A robot joint tells which turn its motor is in by comparing two magnets: one on the motor shaft, one on this wheel. The nine motor turns in one turn of the joint leave this wheel at angles 40° apart, so small errors don't matter, but a skipped tooth does.

Measured from the sensor chip's face, on the wheel's own axis:
- the magnet, 3 mm across and 1 mm thick, has its near face at 0.9 mm;
- the driving pinion has 22 teeth of module 0.5, 20° pressure angle, its axis 10 mm away, teeth from 0.9 to 3.5 mm; it is thinned by 0.1 mm and we do the same;
- a ball bearing with 3 mm bore runs from 4.0 to 6.5 mm. Its inner ring is 4 mm outside, and its shield must not be touched. It is the wheel's only support.

The wheel must turn 11 times for 9 of the pinion. No lubricant, 100 °C, up to 4,730 rpm. Make 20,000 a year.

Eleven turns for nine of a 22-tooth pinion means 18 teeth. The wheel is moulded in PBT-GF30, which keeps its size in damp air, with teeth, magnet pocket and stub axle in one shot.

The teeth are 2.6 mm wide, level with the pinion's. With both gears thinned, the backlash is 0.2 mm, or 2.5° at the 4.5 mm pitch radius, far below the 40° that has to be told apart.

A collar 3.9 mm across rises to the bearing and touches only its inner ring. Beyond it a stub of 2.88 mm fills the bearing's 2.5 mm width. The 0.12 mm of play is for glue, since a press fit in plastic would relax at 100 °C.

The magnet sits in a 3.12 mm pocket, 1 mm deep, flush with the lower face. The mould is fed through the centre of the stub, so the teeth fill evenly and stay round.

The part in build123d (millimetres):

```python
"""Encoder wheel. z = 0 is its lower face, 0.9 mm from the sensor chip's face, and +z points to the bearing.
SENSE_Z (this lower face) and WEB_Z (the wall that the bearing's flange lies against) count from the joint's rear face."""

import math
from build123d import *

EDGE = 0.2                  # broken edges
LEAD_IN = 0.3               # chamfers of seats and spigots
IDLER_BORE = 3
IDLER_W = 2.5
BEARING_FLANGE = 0.6
PRESSURE = 20
WEB_Z = 10.5
SENSE_MODULE = 0.5
WHEEL_TEETH = 18
SENSE_BACKLASH = 0.2
SENSE_Z, SENSE_W = 6.8, 2.6
WHEEL_MAGNET = (3, 1)
WHEEL_COLLAR_D = 3.9
MOULD_PLAY = 0.12


def polar(radius, angle):
    return radius * math.cos(math.radians(angle)), radius * math.sin(math.radians(angle))


def level(z):
    return Plane.XY.offset(z)


def half_section(*corners):
    """Half a round piece, from corners (r, z) or (r, z, fillet)."""
    with BuildSketch(Plane.XZ) as half:
        Polygon(*[c[:2] for c in corners], align=None)
        for r, z, radius in (c for c in corners if len(c) == 3):
            fillet(half.vertices().sort_by_distance((r, z, 0))[0], radius)
    return half.sketch


def gear(module, teeth, z, shift=0, thin=0, tip=1, root=1.25):
    """Involute teeth, the first on +x, thinned by their share of the backlash."""
    pitch_r, alpha = module * teeth / 2, math.radians(PRESSURE)
    base_r, tip_r, root_r = pitch_r * math.cos(alpha), pitch_r + module * (shift + tip), pitch_r + module * (shift - root)
    foot_r = root_r + module * (root - 1) if root > 1 else root_r
    half = (module * (math.pi / 2 + 2 * shift * math.tan(alpha)) - thin) / (2 * pitch_r) + math.tan(alpha) - alpha
    roll0, roll1 = (math.sqrt(max((r / base_r) ** 2 - 1, 0)) for r in (foot_r, tip_r))
    rolls = [roll0 + (roll1 - roll0) * math.sqrt(k / 4) for k in range(5)]
    flank = [(base_r * math.hypot(1, t), math.degrees(half - t + math.atan(t))) for t in rolls]
    flank[0] = (foot_r, flank[0][1])
    step = 360 / teeth
    with BuildSketch(level(z)) as outline:
        with BuildLine():
            for at in (k * step for k in range(teeth)):
                Spline(*[polar(r, at - a) for r, a in flank])
                ThreePointArc(polar(tip_r, at - flank[-1][1]), polar(tip_r, at), polar(tip_r, at + flank[-1][1]))
                Spline(*[polar(r, at + a) for r, a in reversed(flank)])
                ThreePointArc(polar(foot_r, at + flank[0][1]), polar(root_r, at + step / 2), polar(foot_r, at + step - flank[0][1]))
        make_face()
    return outline.sketch


def magnet_pocket(d, height):
    r = (d + MOULD_PLAY) / 2
    return half_section((0, 0), (r + LEAD_IN, 0), (r, LEAD_IN), (r, height, EDGE), (0, height))


collar, stub = WEB_Z - BEARING_FLANGE - SENSE_Z, (IDLER_BORE - MOULD_PLAY) / 2
with BuildPart() as wheel:
    extrude(gear(SENSE_MODULE, WHEEL_TEETH, 0, thin=SENSE_BACKLASH / 2), SENSE_W, dir=(0, 0, 1))
    revolve(half_section((0, 0), (WHEEL_COLLAR_D / 2 + 1, 0), (WHEEL_COLLAR_D / 2 + 1, SENSE_W), (WHEEL_COLLAR_D / 2, SENSE_W, 0.3), (WHEEL_COLLAR_D / 2, collar),
                         (stub, collar), (stub, collar + IDLER_W - LEAD_IN), (stub - LEAD_IN, collar + IDLER_W), (0, collar + IDLER_W)))
    revolve(magnet_pocket(*WHEEL_MAGNET), mode=Mode.SUBTRACT)

result = wheel.part
```
